Lower member of a glazed sash that opens outward; 60,000 a year. Heights are from its lower edge, depths from its room face.

It fits between two stiles, 514 mm apart and 21 mm deep. ST3.5 x 19 tapping screws come through them at depth 15.8, heights 6 and 21.5. The pane's gasket needs a pocket opening upward at height 33.5: 9.2 mm wide, 7 deep, starting at depth 1.4, with a nib 0.6 x 1.2 mm on each side of its mouth. Water that gets into the pocket must drain downward.

A seal presses on the room face from height 1 to 8, which must be unbroken. The latch is held by two M4 screws at height 22.5, 16.5 mm each side of the middle. In a gale they pull 320 N each toward the room, and each half of the rail carries 130 N out to its end.

Screw holes along the full length, a gasket pocket and a hollow body all run the same way, so the rail is extruded in 6063-T6, sawn, drilled, tapped and powder coated with the threads plugged.

It is a tube 21 x 33.5 mm with 1.4 mm walls. Its two faces alone give about 9,000 mm⁴, so 130 N at the end of a 257 mm half makes 130 x 257 / 857 = 39 MPa.

Two open screw ports of 2.8 mm bore run the whole length, so the ends need no drilling. Behind the latch the room wall thickens to 3 mm, which gives an M4 screw four threads. At 320 N their shear is about 320 / 19 = 17 MPa.

Two 5 mm holes, 220 mm each side of the middle, pass through the pocket's floor and the tube's underside. They drain both and leave the seal's face whole.

The model, in OpenSCAD:

```openscad
// Bottom rail, along x about its middle; its lower edge lies at z = 18.5 and its room face at y = 19.

$fn = 96;

SIZE = 600;
// walls, screw pads and their corners
WALL = 1.4;
PAD = 3;
EDGE_R = 0.4;
PILOT = 2.8;
PORT_R = PILOT / 2 + 1.3;
DRAIN_X = 220;
WEEP = 5;
SASH_Y = 19;
SASH_BACK = 40;
STILE_IN = 43;
RAIL_OUT = 18.5;
RAIL_IN = 52;
REBATE = 7;
NIB = 0.6;
NIB_H = 1.2;
RAIL_L = SIZE - 2 * STILE_IN;
RAIL_PORTS = [for (u = [24.5, 40]) [34.8, u]];
PANE_Y = 25;
POCKET = PANE_Y - SASH_Y - WALL; // half the width of the pane's pocket
PIVOT_Z = 44.5;
SCREW_PITCH = 33;
SCREW_DROP = 3.5;

FLOOR = RAIL_IN - REBATE;
eps = 0.01;

module round_outer(r) {
    offset(r = r) offset(delta = -r) children();
}

module round_inner(r) {
    offset(r = -r) offset(delta = r) children();
}

// pocket for the pane, with round corners at its floor only
module pocket() {
    depth = RAIL_IN - NIB_H - FLOOR;
    translate([PANE_Y - POCKET, FLOOR]) {
        round_outer(EDGE_R) square([2 * POCKET, depth]);
        translate([0, depth / 2]) square([2 * POCKET, depth / 2]);
    }
}

// A tube with a pocket for the pane, whose mouth has two nibs for the gasket
module outline() {
    difference() {
        round_outer(EDGE_R)
            difference() {
                translate([SASH_Y, RAIL_OUT])
                    square([SASH_BACK - SASH_Y, RAIL_IN - RAIL_OUT]);
                translate([PANE_Y - POCKET + NIB, FLOOR])
                    square([2 * (POCKET - NIB), REBATE + 1]);
            }
        pocket();
    }
}

module cavity() {
    polygon([
        [SASH_Y + WALL, RAIL_OUT + WALL],
        [SASH_BACK - WALL, RAIL_OUT + WALL],
        [SASH_BACK - WALL, RAIL_IN - WALL],
        [PANE_Y + POCKET + WALL, RAIL_IN - WALL],
        [PANE_Y + POCKET + WALL, FLOOR - WALL],
        [SASH_Y + PAD, FLOOR - WALL], // takes the latch's screws
        [SASH_Y + PAD, PIVOT_Z - 2 * SCREW_DROP],
        [SASH_Y + WALL, PIVOT_Z - 2 * SCREW_DROP],
    ]);
}

// webs that carry the screw ports
module webs() {
    web_end = SASH_BACK - WALL / 2;
    for (p = RAIL_PORTS)
        translate([p[0], p[1] - PILOT / 2])
            square([web_end - p[0], PILOT]);
}

module profile() {
    difference() {
        union() {
            difference() {
                outline();
                // all the long corners but those under the nibs
                round_outer(EDGE_R) round_inner(EDGE_R)
                    difference() {
                        cavity();
                        webs();
                    }
            }
            for (p = RAIL_PORTS)
                translate(p) circle(r = PORT_R);
        }
        // screw ports, open towards the room face
        for (p = RAIL_PORTS)
            translate(p) {
                circle(d = PILOT);
                polygon([[0, 0], [-2.8, 1.6], [-2.8, -1.6]]);
            }
    }
}

WEEP_HOLES = [for (end = [-1, 1]) [end * DRAIN_X, PANE_Y]]; // drain pocket and tube
BASE_SCREWS = [for (end = [-1, 1]) [end * SCREW_PITCH / 2, -SCREW_DROP]];

module weeps() {
    for (p = WEEP_HOLES)
        translate([p[0], p[1], RAIL_OUT - eps])
            cylinder(d = WEEP, h = FLOOR - RAIL_OUT + 2 * eps);
}

module screws() {
    for (p = BASE_SCREWS)
        translate([p[0], SASH_Y - eps, PIVOT_Z + p[1]])
            rotate([-90, 0, 0])
                cylinder(r = 2, h = PAD + 2 * eps); // tapped M4
}

difference() {
    rotate([90, 0, 90])
        linear_extrude(height = RAIL_L, center = true)
            profile();
    weeps();
    screws();
}
```
